A robot fingertip senses touch by the movement of a small magnet over a magnetic sensor chip, and this pad is the soft surface between object and chip. It sits in a rigid pocket 10.2 by 16.6 mm with 2.3 mm corners, whose rim is about 5 mm above the floor, and has to stand a little proud of that rim; on the floor, in the middle, lies a board 8 by 14 by 0.8 mm, whose chip and solder need free room up to 3 mm from the floor, 5.6 mm wide and from -3 to 5.5 mm along the board. The magnet, 2 mm across and 1 mm high, belongs on the pocket's centreline just above that room, and must move when 15 N presses or drags on the pad. We need 600 a year.

The surface has to yield in every direction and spring back, which calls for soft silicone, moulded in one piece and parted at its foot.

At 10.6 by 17 mm the pad is 0.4 mm larger than its pocket each way, so it is held by its own squeeze, and silicone adhesive beds its foot. It is 5.8 mm high in the middle, so it stands about 0.8 mm above a 5 mm rim. The top is curved across its width to a 10 mm radius and rounded by 0.9 mm at the edge, so an object meets the middle of its width first, in line with the magnet.

Underneath, a recess with 0.25 mm all round takes the board, and a deeper room keeps silicone off the chip. Above that a 0.5 mm lip with a 1.3 mm mouth lets the magnet be buttoned in from below. Its pocket is 1.9 mm wide, so it grips, and 1.3 mm of silicone covers it.

The model, in CadQuery:

```python
"""Gel pad."""

import cadquery as cq

GEL_W = 10.6
GEL_L = 17
GEL_H = 5.8
GEL_R = 2.5
TOUCH_W, TOUCH_L, TOUCH_T, CHIP_ROOM = 8, 14, 0.8, 3
MAGNET_D = 2
MAGNET_H = 1
MAGNET_MOUTH = 1.3
MAGNET_LIP = 0.5
MAGNET_Z = CHIP_ROOM + MAGNET_LIP


def block(w, l, h, r, y=0):
    """A block standing on z = 0, its upright edges rounded."""
    return (
        cq.Workplane("XY", origin=(0, y, 0))
        .box(w, l, h, centered=(True, True, False))
        .edges("|Z")
        .fillet(r)
    )


crown = cq.Workplane("XZ", origin=(0, 0, GEL_H - 10)).circle(10).extrude(GEL_L, both=True)
touch = block(TOUCH_W + 0.5, TOUCH_L + 0.5, TOUCH_T, 1)
chip = block(5.6, 8.5, CHIP_ROOM, 1, y=1.25)
mouth = cq.Workplane("XY").circle(MAGNET_MOUTH / 2).extrude(MAGNET_Z)
magnet = cq.Workplane("XY", origin=(0, 0, MAGNET_Z)).circle((MAGNET_D - 0.1) / 2).extrude(MAGNET_H)

result = (
    block(GEL_W, GEL_L, GEL_H + 1, GEL_R)
    .intersect(crown)
    .faces(">Z")
    .edges()
    .fillet(0.9)
    .cut(touch)
    .cut(chip)
    .cut(mouth)  # the magnet is buttoned in behind this lip
    .cut(magnet)
)
```
